A toy car's wheel carries seven free rollers between two hub halves, and this is the outer half for wheels of one hand. From the wheel's middle plane, z points outward. The rollers' 2 mm steel pins, 39.2 mm long, are centred on a 25.5 mm radius at z 0 and lean 45 degrees from the axle, outer ends clockwise as seen from outside. Each roller is 32.9 mm long over its hard core and 15 mm thick, and the wheel's radius is 33 mm. The inner half grips the pins and meets this one at z 0, with a central spigot 11.6 mm across, 1.3 mm high, a 2.35 mm peg at radius 11, and five 2.3 mm tapping screws on that radius that reach z 6.5. The screws are evenly spaced: one lies on the same radial line as a roller's middle, and the peg is diametrically opposite that screw. A 34.4 mm cap sits inside the outer face. One roller may carry 19 N. Plan for 200,000 a year.

Seven pin ends have to enter this half at once, at 45 degrees, by hand. So the pockets are not drilled holes: they open toward the joint, flare by 0.8 mm a side, and leave the pins 0.1 mm a side. The inner half already holds the pins firmly; this one only has to catch and support their ends.

It is an ABS moulding: a drum with seven lobes, each ending in an ear beside its roller. The ear's face stands 16.6 mm along the pin from its middle, which leaves the core 0.15 mm of play at this end. About 3 mm of pin lies in the ear, so even the whole 19 N, with the roller loaded at its end, presses with only 3 MPa.

The drum is hollow from the outside to take the cap, over a 1.5 mm floor. Five bosses that reach z 7.5 take the screws, so no screw shows outside. An 11.75 mm bore and a peg hole centre the half and set its angle.

The part in FreeCAD (millimetres):

```python
"""Left outer hub."""

import math
import FreeCAD as App
import Part
from FreeCAD import Vector

WHEEL_R = 33
WALL = 1.5
RIB_DRAFT = 0.6  # degrees
PILOT = 1.9
BOSS = 5
PEG_HOLE = 2.5
ROLLERS = 7
ROLLER_CIRCLE = 25.5
ROLLER_LEAN = 45
ROLLER_PIN_D = 2
ROLLER_PIN_L = 39.2
HUB_FACE, HUB_TIP = 18.5, 17.4  # from the wheel's middle: at the well's edge, at the lobes' tips
HUB_WELL, HUB_DRUM = 18.6, 17.4  # radii
HUB_RING = [(0, 0), (HUB_DRUM, 0), (18.8, 10), (19.3, 14), (20.2, 16.9), (0, 16.9)]
HUB_ROOM = [(0, WALL), (16.4, WALL, 0.8), (17.6, 10), (17.8, 15.5), (HUB_WELL, HUB_FACE), (HUB_WELL, 21), (0, 21)]
HUB_PLATE = 2
LOBE = [(22.9, -0.8), (23.6, 5), (26.2, 9.9), (27, 12.8), (20, 16)]  # its outline in plan: outward, along the rim
EAR_R, EAR_DROP, EAR_FACE, EAR_ROOT = 4.3, 1.7, 16.6, 13  # round top, below the pin, inner face along the roller, root
FACET, FACET_LEAN = 21.1, 6  # the lobe's outer face along the roller, and its lean in degrees
NOTCH = [(11.6, 13.6), (14.6, 22), (19, 32), (36, 32), (36, 2), (16, 9)]  # where the facet is cut, in plan
POCKET_PLAY = 0.1
POCKET_FLARE = 0.8
HUB_SCREWS = 5
HUB_SCREW_R = 11
HUB_BOSS_H = 7.5
HUB_SPIGOT = 11.6


def slope(degrees):
    return math.tan(math.radians(degrees))


def oblong(x0, x1, y0, y1):
    return [(x0, y0), (x1, y0), (x1, y1), (x0, y1)]


def outline(points, z=0, inset=0):
    """A closed wire at height z through corners (x, y) or (x, y, radius), moved inward by inset."""
    at = [Vector(p[0], p[1], z) for p in points]
    turn = math.copysign(1, sum(a.x * b.y - a.y * b.x for a, b in zip(at, at[1:] + at[:1])))
    ends = []
    for k, corner in enumerate(at):
        a = (corner - at[k - 1]).normalize()
        b = (at[(k + 1) % len(at)] - corner).normalize()
        p = corner + Vector(-a.y - b.y, a.x + b.x, 0) * (turn * inset / (1 + a.dot(b)))
        if len(points[k]) < 3 or not points[k][2]:
            ends.append((p, None, p))
            continue
        radius = max(points[k][2] - inset * turn * math.copysign(1, a.cross(b).z), 0.2)
        half = a.getAngle(b) / 2
        reach = radius * math.tan(half)
        middle = p + (b - a).normalize() * (radius / math.cos(half) - radius)
        ends.append((p - a * reach, middle, p + b * reach))
    edges = []
    for (start, middle, end), after in zip(ends, ends[1:] + ends[:1]):
        if middle is not None:
            edges.append(Part.Arc(start, middle, end).toShape())
        edges.append(Part.LineSegment(end, after[0]).toShape())
    return Part.Wire(edges)


def prism(points, z0, z1, draft, inset=0):
    """An outline raised from z0 to z1; it narrows toward z1 by the draft."""
    top = outline(points, z1, inset + abs(z1 - z0) * slope(draft))
    return Part.makeLoft([outline(points, z0, inset), top], True, True)


def end_cut(points, x0, x1):
    """An outline in y and z, carried along from x0 to x1."""
    corners = [Vector(x0, y, z) for y, z in points]
    return Part.Face(Part.makePolygon(corners + corners[:1])).extrude(Vector(x1 - x0, 0, 0))


def rod(d, start, end, draft=0):
    """A round boss or hole, d across at its start; it narrows toward its end by the draft."""
    way = Vector(*end) - Vector(*start)
    if draft:
        return Part.makeCone(d / 2, d / 2 - way.Length * slope(draft), way.Length, Vector(*start), way)
    return Part.makeCylinder(d / 2, way.Length, Vector(*start), way)


def post(d, at, z0, z1, draft=RIB_DRAFT):
    return rod(d, (*at, z0), (*at, z1), draft)


def turned(points):
    """An outline in radius and z, revolved about z."""
    face = Part.Face(outline(points))
    face.rotate(Vector(0, 0, 0), Vector(1, 0, 0), 90)
    return face.revolve(Vector(0, 0, 0), Vector(0, 0, 1), 360)


def around(count, *shapes):
    return [s.rotated(Vector(0, 0, 0), Vector(0, 0, 1), 360 * k / count) for k in range(count) for s in shapes]


def roller_place():
    """The first roller's place in its wheel; its own z is its axis."""
    return App.Placement(Vector(ROLLER_CIRCLE, 0, 0), App.Rotation(Vector(1, 0, 0), -ROLLER_LEAN))


def hub_star(play):
    """What the inner and outer hub share: the drum, and seven lobes with pockets that leave the roller pins that play."""
    place, pitch = roller_place(), 360 / ROLLERS
    to_wheel, to_roller = place.toMatrix(), place.inverse().toMatrix()
    fall = (HUB_FACE - HUB_TIP) / (WHEEL_R - HUB_WELL)
    cone = lambda r, drop=0: (r, HUB_FACE - (r - HUB_WELL) * fall - drop)
    star = []
    for k in range(ROLLERS):
        spin = App.Rotation(Vector(0, 0, 1), pitch * k)
        for x, y in LOBE:
            p = spin.multVec(Vector(x, y, 0))
            star.append((p.x, p.y))
    lean = App.Placement(Vector(0, 0, FACET), App.Rotation(Vector(0, 1, 0), FACET_LEAN))
    facet = Part.makeBox(40, 40, 20, Vector(-20, -20, 0)).transformed(lean.toMatrix())
    rim = prism(star, 9, 21, 3, -0.2)
    roller_rim = rim.transformed(to_roller)

    arc = Part.Arc(
        Vector(-EAR_DROP, -EAR_R, EAR_FACE),
        Vector(EAR_R - EAR_DROP, 0, EAR_FACE),
        Vector(-EAR_DROP, EAR_R, EAR_FACE),
    ).toShape()
    sides = Part.makePolygon([
        Vector(-EAR_DROP, EAR_R, EAR_FACE),
        Vector(2 - EAR_ROOT, EAR_R, EAR_FACE),
        Vector(-EAR_ROOT, -EAR_R - 2.6, EAR_FACE),
        Vector(-EAR_DROP, -EAR_R, EAR_FACE),
    ])
    ear = Part.Face(Part.Wire([arc] + sides.Edges)).extrude(Vector(0, 0, 8))
    ear = ear.cut(facet.cut(roller_rim))
    fill = prism(oblong(-8, 6, -9.5, -0.5), EAR_FACE, EAR_FACE + 8, 0).common(roller_rim)
    ear = ear.fuse(fill).removeSplitter()  # fills the lobe down to the ear

    notch = facet.transformed(to_wheel).common(prism(NOTCH, 5, 21, -4, 1))

    half, end = ROLLER_PIN_D / 2 + play, ROLLER_PIN_L / 2 + 2 * POCKET_PLAY
    corners = [place.multVec(Vector(0, y, z)) for y, z in ((0, 12), (0, end), (half, end))]
    funnel = [(half, -1), (half, 1), (half + POCKET_FLARE, 2.7), (half + POCKET_FLARE, 20)]
    pocket = end_cut(
        [*((p.y, p.z) for p in corners), (corners[2].y + 0.6, 4), (corners[0].y, 4)],
        ROLLER_CIRCLE - 3,
        ROLLER_CIRCLE + 3,
    )
    pocket = pocket.common(prism(funnel + [(-x, y) for x, y in funnel[::-1]], 0, 30, 0).transformed(to_wheel))
    pocket = pocket.fuse(rod(2 * half, (0, 0, 12), (0, 0, end)).transformed(to_wheel)).removeSplitter()

    # the plate starts 1 mm too high; the cone then trims it together with the ears
    hub = rim.common(turned([cone(10, -1), cone(40, -1), cone(40, HUB_PLATE), cone(10, HUB_PLATE)]))
    hub = hub.multiFuse([turned(HUB_RING), *around(ROLLERS, ear.transformed(to_wheel))]).removeSplitter()
    hub = hub.cut(turned([cone(10), cone(40), (40, 30), (10, 30)]))
    hub = hub.cut(around(ROLLERS, notch, pocket))
    hub = hub.cut(turned(HUB_ROOM))
    return hub.removeSplitter()


def hub_screws():
    angles = [2 * math.pi * k / HUB_SCREWS for k in range(HUB_SCREWS)]
    return [(HUB_SCREW_R * math.cos(a), HUB_SCREW_R * math.sin(a)) for a in angles]


hub = hub_star(POCKET_PLAY).mirror(Vector(0, 0, 0), Vector(0, 1, 0))
hub = hub.multiFuse([post(BOSS + 0.2, at, WALL, HUB_BOSS_H) for at in hub_screws()]).removeSplitter()
hub = hub.cut([post(PILOT, at, 0, HUB_BOSS_H) for at in hub_screws()])
hub = hub.cut([post(HUB_SPIGOT + 0.15, (0, 0), 0, WALL, 0), post(PEG_HOLE, (-HUB_SCREW_R, 0), 0, WALL, 0)])

result = hub.removeSplitter()
Part.show(result)
```
